The upper link of a robot arm is a folded steel channel, 180 wide and 96 deep in 4 mm sheet. This part closes its open side. Measure u along the link from the shoulder axis and w from the centreline.
- The channel runs from u = −80 to 1,091. The part is welded to it.
- Shoulder hub: a tube of 101.6 mm diameter passes through at u = 0.
- A motor 80 mm square passes through at u = 460.6, and slides 6 mm either way along u to tension a belt.
- A 50 × 25 bar passes through at u = 640, w = 62, and a 30 × 30 post at u = 1,076, w = 0. Both are welded in.
- Two M12 × 1 switches at u = 1,076, w = ±33.5; their leads pass at u = 900.
- Bending at the shoulder: 1,440 N m in the plane of this part.
- Two a year, painted after welding.

Closing the channel turns it into a box, which resists the twist that an open section wouldn't. I match the channel: 4 mm S355, 1,171 × 180 mm, laser-cut flat.

Bending runs in the plate's own plane, so material near the centreline works least, and the large openings lie there. At the hub hole the box keeps 8.9e6 mm⁴: 1.44e6 × 90 / 8.9e6 = 15 MPa.

The hub hole is 101.9 mm, a close fit for welding. The motor window is 104 × 92 mm with rounded corners, which leaves 12 mm at each end of the motor for its 6 mm slide. The bar's hole has 0.2 mm round it. The post's opening is a notch in the end edge, so the post locates the plate as it goes on. The switches screw into tapped holes, and two 14 mm holes take grommets for their leads. The edges are broken by 0.3 mm by hand.

CAD program (CadQuery, mm):

```python
"""Spine plate. x is u and y is w; z = 0 is the outer face, and z = 4 lies on the channel."""

import cadquery as cq

EDGE_BREAK = 0.3  # on the cut edges that a hand meets; small round holes stay square
LINK_LENGTH = 1200
HUB_D = 101.6
SWITCH_LEAD = 8.5
SPINE_W = 180
SPINE_T = 4
SPINE_U = (-80, 1091)
MOTOR_U, MOTOR_WINDOW = 460.6, (104, 92)  # the belt's length sets it
# a block at the radius r, with a polyurethane pad on each side
ELBOW_STOP_R, ELBOW_STOP_LENGTH, ELBOW_STOP_WIDTH, ELBOW_STOP_PAD = 124, 30, 30, 10
SPINE_CABLE_U = 900  # at the spine's end
ARM_BAR = (50, 25)
ARM_AT = (640, 62)
GROMMET_HOLE = 14

# From the stop's middle to each of its limit switches
SWITCH_W = ELBOW_STOP_WIDTH / 2 + ELBOW_STOP_PAD + SWITCH_LEAD
ELBOW_SWITCHES = [(LINK_LENGTH - ELBOW_STOP_R, w) for w in (-SWITCH_W, SWITCH_W)]
SPINE_CABLE_HOLES = [(SPINE_CABLE_U, w) for w in (-SWITCH_W, SWITCH_W)]

window = (
    cq.Workplane("XY")
    .moveTo(MOTOR_U, 0)
    .rect(*MOTOR_WINDOW)
    .extrude(SPINE_T)
    .edges("|Z")
    .fillet(6)
)

# The outline and the large openings
plate = (
    cq.Workplane("XY")
    .moveTo(sum(SPINE_U) / 2, 0)
    .rect(SPINE_U[1] - SPINE_U[0], SPINE_W)
    .extrude(SPINE_T)
    .cut(window)
    .moveTo(0, 0)
    .circle((HUB_D + 0.3) / 2)
    .cutBlind(SPINE_T)
    .moveTo(SPINE_U[1], 0)
    .rect(2 * (ELBOW_STOP_LENGTH + 0.2), ELBOW_STOP_WIDTH + 0.4)
    .cutBlind(SPINE_T)
    .moveTo(*ARM_AT)
    .rect(ARM_BAR[0] + 0.4, ARM_BAR[1] + 0.4)
    .cutBlind(SPINE_T)
)

# Both sides of the sheet, round its outline and openings
plate = plate.faces("<Z or >Z").edges().chamfer(EDGE_BREAK)

# The small round holes
plate = (
    plate.pushPoints(ELBOW_SWITCHES)
    .circle(12 / 2)
    .cutBlind(SPINE_T)
    .pushPoints(SPINE_CABLE_HOLES)
    .circle(GROMMET_HOLE / 2)
    .cutBlind(SPINE_T)
)

result = plate
```
